Shaft for a 5000 rpm servo motor, 10,000 a year. All stations are mm behind the mounting face.

- Coupling end: 16 j6, 40 long ahead of the face, M5 thread, square shoulder at 0.
- Lip seal for a 20 mm shaft: 0.5 to 7.5.
- Front bearing 20 x 42 x 12: 9.5 to 21.5, fitted from the front and held both ways.
- Two magnet hubs, 20 mm bore, 51.4 long together, centred at 60.5, on one 6 x 6 x 45 key. They slide on and are bonded.
- A balance ring at each end of the hubs, 19.91 bore, 4 long, pressed on. Hubs and rings come from the rear.
- Rear bearing 15 x 35 x 11: 101 to 112.
- Encoder: 10 mm bore from 119.5, 14.5 deep; its last 8 mm have a flat 4.03 from the axis, in line with the key; M4 screw in the end.
- Loads: 850 N across at mid-coupling, 7.91 N m, 300 N axial.

Everything threads on from one end or the other, so the diameters step up from both ends to a single 24 mm collar between front bearing and rotor. The collar stops the bearing on one side and the balance ring on the other; a circlip groove holds the bearing from the front.

The highest nominal stress is at the 16 mm shoulder: 850 N x 20 mm gives 42 MPa in bending; with 1.5 MPa from 300 N axial and 10 MPa in shear from 7.91 N m it comes to 47 MPa. 42CrMo4 leaves ample margin there for the sharp corner and for reversed bending at speed.

The shaft is turned between centres, keyseated, flatted, induction-hardened under the seal and ground. The seal's track is 19.9 mm, so the bearing passes over it without marking it. It runs at 5.2 m/s, where a lip seal needs 55 HRC, and quenched and tempered 42CrMo4 has little over 30: the lip would wear a groove in it and leak. So the track is hardened to at least 55 HRC from 1.5 to 7.5, at least 0.5 deep after grinding. The hard band ends short of the 16 mm shoulder, whose sharp corner could crack in the quench. The circlip groove starts at 8.2, too near for the band to end surely short of it, so it is ground in after the hardening. Bearing journals are 0.012 mm over size for a press fit. The rotor's seat is 19.97 mm: the hubs slide on with 0.03 mm of play, while the balance rings grip.

The flat on the tail lies in line with the keyseat, which clocks the encoder to the magnets.

The part in build123d (millimetres):

```python
"""Shaft, about Z. z = 0 is the mounting face and +Z points to the coupling end, so stations behind the face are negative here."""

from functools import cache
from math import radians, tan
from build123d import *

NOSE_TAP, TAIL_TAP = (5, 0.8, 12.5, 16), (4, 0.7, 11, 13.5)  # shaft ends, DIN 332-D
DRILL_POINT = 140
SHEET_T, SHEETS, STACK_FRONT = 0.5, 102, -35
STACK_L = SHEET_T * SHEETS
MODULE_L = 25.7
HUB_BORE = 20
HUB_PLAY = 0.03  # the hubs slide over the key and are bonded, so their keyways bear no hoop stress
BALANCE_T = 4
KEY_W = 6
KEY_L = 45
KEYSEAT_DEPTH = 3.5
ROTOR_MIDDLE = STACK_FRONT - STACK_L / 2
ROTOR_FRONT, ROTOR_BACK = ROTOR_MIDDLE + MODULE_L + BALANCE_T, ROTOR_MIDDLE - MODULE_L - BALANCE_T
FRONT_BEARING, FRONT_BEARING_AT = (20, 42, 12, 27), -9.5
REAR_BEARING = (15, 35, 11, 21.4)
REAR_BEARING_AT = -101
SHAFT_CLIP = (1.2, 19, 1.3)  # DIN 471 20
JOURNAL_FIT = 0.012  # m5
SHAFT_D = 16
SHAFT_L = 40
SEAL_TRACK = 19.9  # within DIN 3760's 20 h11, and under the bearing's bore, which passes over it untouched; 55 HRC, then ground
COLLAR_D, WAIST_D, NECK_D, TAIL_D, TAIL_L = 24, 19, 14.5, 9.98, 14
TAIL_FLAT = 4
TAIL_FLAT_L = 9
ENCODER_AT = -119.5
FRONT_SHOULDER = FRONT_BEARING_AT - FRONT_BEARING[2]
REAR_BEARING_END = REAR_BEARING_AT - REAR_BEARING[2]
TAIL_END = ENCODER_AT - TAIL_L
FRONT_JOURNAL, REAR_JOURNAL, CORE_SEAT = FRONT_BEARING[0] + JOURNAL_FIT, REAR_BEARING[0] + JOURNAL_FIT, HUB_BORE - HUB_PLAY
SHAFT_FRONT = [(SHAFT_D, SHAFT_L, 0, 0.8), (SEAL_TRACK, 0, FRONT_BEARING_AT, 0.5), (FRONT_JOURNAL, FRONT_BEARING_AT, FRONT_SHOULDER, 0.5),
               (COLLAR_D, FRONT_SHOULDER, ROTOR_FRONT, 0.5)]  # steps as diameter, from, to, chamfer
SHAFT_REAR = [(TAIL_D, TAIL_END, ENCODER_AT, 0.5), (NECK_D, ENCODER_AT, REAR_BEARING_END - 1, 0.2),
              (REAR_JOURNAL, REAR_BEARING_END - 1, REAR_BEARING_AT, 0.8), (WAIST_D, REAR_BEARING_AT, ROTOR_BACK - 1, 0.3),
              (CORE_SEAT, ROTOR_BACK - 1, ROTOR_FRONT, 1)]


def section(points):
    """Half a section through the Z axis, from points (radius, z)."""
    with BuildSketch(Plane.XZ) as sketch:
        Polygon(*points, align=None)
    return sketch.sketch


def band(r0, r1, z0, z1):
    return section([(r0, z0), (r1, z0), (r1, z1), (r0, z1)])


def steps(rows):
    """The outline of a stepped shaft, from its end inward; a step lower than its chamfer becomes a lead-in cone."""
    points = []
    for d, start, end, edge in rows:
        if not points or d / 2 - edge > points[-1][0]:
            points.append((d / 2 - edge, start))
        points += [(d / 2, start + (edge if end > start else -edge)), (d / 2, end)]
    return points


@cache
def tapped(tap):
    """The room of a blind tapped hole that runs down from z = 0."""
    d, pitch, thread, drilled = tap
    core = (d - pitch) / 2
    with BuildPart() as hole:
        revolve(section([(0, 0), (d / 2, 0), (d / 2, -thread), (core, -thread), (core, -drilled),
                         (0, -drilled - core / tan(radians(DRILL_POINT / 2)))]), Axis.Z)
    return hole.part


def centre_hole(tap):
    """The 60 degree seat for a lathe centre at the mouth of a tapped hole."""
    r = tap[0] / 2 + 0.7
    return [(r, 0), (0, -r / tan(radians(30)))]


with BuildPart() as shaft:
    revolve(section([(0, SHAFT_L), *steps(SHAFT_FRONT), *reversed(steps(SHAFT_REAR)), (0, TAIL_END)]), Axis.Z)
    revolve(band(SHAFT_CLIP[1] / 2, COLLAR_D / 2, FRONT_BEARING_AT, FRONT_BEARING_AT + SHAFT_CLIP[2]), Axis.Z, mode=Mode.SUBTRACT)
    for tap, end in [(NOSE_TAP, Pos(0, 0, SHAFT_L)), (TAIL_TAP, Location((0, 0, TAIL_END), (180, 0, 0)))]:
        with Locations(end):
            add(tapped(tap), mode=Mode.SUBTRACT)
        revolve(end * section([(0, 0), *centre_hole(tap)]), Axis.Z, mode=Mode.SUBTRACT)
    with BuildSketch(Plane.XZ.offset(KEYSEAT_DEPTH - HUB_BORE / 2)), Locations((0, ROTOR_MIDDLE)):
        SlotOverall(KEY_L, KEY_W, rotation=90)
    extrude(amount=-KEY_W, mode=Mode.SUBTRACT)
    with Locations((0, TAIL_FLAT, TAIL_END)):
        Box(TAIL_D, TAIL_D, TAIL_FLAT_L, align=(Align.CENTER, Align.MIN, Align.MIN), mode=Mode.SUBTRACT)

result = shaft.part
```
